Each lift motor of an unmanned aircraft hangs under its boom on a plate. The datum is the motor's axis, with y along the boom.
- Motor: below the plate, 92 mm across, base 64 mm, four M4 threads on a 40 mm circle at 45°.
- Two boom clamps stand on top at y = ±48, each 10 mm thick, with M3 threads at x = ±18.
- A fairing is clamped through the plate by four 2.9 mm screws at x = ±36, y = ±40.
- Three motor leads of 4 mm come up from the motor to a hole in the boom at y = 29 or y = -29, depending on how the plate is turned.
- Thrust is 150 N upward and torque 5.5 N·m at most, with vibration at 60 to 80 Hz.
- The fairing leaves 110 mm across and 125 mm along.
- 240 a year.

Thrust bends the plate between two clamps 96 mm apart, so I size it as a short beam. Aluminium 6061-T6, 4 mm thick, is laser-cut with its small holes finished in a drill jig.

The outline is 81 × 106 mm, just enough to reach the fairing's screws. Between them nothing needs the width, so a round scallop on each side draws the waist in to 44 mm. The load enters at the motor's screws, 34 mm from the clamps: 75 N × 34 mm = 2,550 N·mm. With an 18 mm hole in the middle, 26 mm of width is left there, and 2,550 / 69 = 37 MPa. That is low, as vibrating aluminium should be.

The leads pass a 30 × 16 mm slot at y = 29. I repeat it at y = -29, so the plate is symmetrical and can't be fitted the wrong way round.

CAD program (CadQuery, mm):

```python
"""Motor plate."""

import math
import cadquery as cq

CLEAR = {2: 2.4, 2.9: 3.2, 3: 3.4, 4: 4.5, 5: 5.5}  # clearance holes
MOTOR_PCD = 40
MOUNT_T = 4
CLAMP_Y = 48
CLAMP_T = 10
CLAMP_SCREW_X = 18
POD_SCREW = (36, 40)
LEAD_Y = 29


def bolt_circle(d, count=4, first=45):
    return [(d / 2 * math.cos(math.radians(a)), d / 2 * math.sin(math.radians(a))) for a in range(first, first + 360, 360 // count)]


def corners(x, y):
    return [(x, y), (-x, y), (-x, -y), (x, -y)]


waist = cq.Workplane("XY").pushPoints([(56, 0), (-56, 0)]).circle(34).extrude(MOUNT_T / 2, both=True)
leads = (
    cq.Workplane("XY")
    .pushPoints([(0, LEAD_Y), (0, -LEAD_Y)])
    .box(30, 16, MOUNT_T)
    .edges("|Z")
    .fillet(6)
)

plate = (
    cq.Workplane("XY")
    .box(2 * POD_SCREW[0] + 9, 2 * CLAMP_Y + CLAMP_T, MOUNT_T)
    .edges("|Z")
    .fillet(17)
    .cut(waist)
    .cut(leads)
    .faces(">Z")
    .workplane(origin=(0, 0, 0))
    .tag("top")
    .hole(2 * 9)
    .workplaneFromTagged("top")
    .pushPoints(bolt_circle(MOTOR_PCD))
    .hole(CLEAR[4])
    .workplaneFromTagged("top")
    .pushPoints([*corners(CLAMP_SCREW_X, CLAMP_Y), *corners(*POD_SCREW)])
    .hole(CLEAR[3])
)

result = plate
```
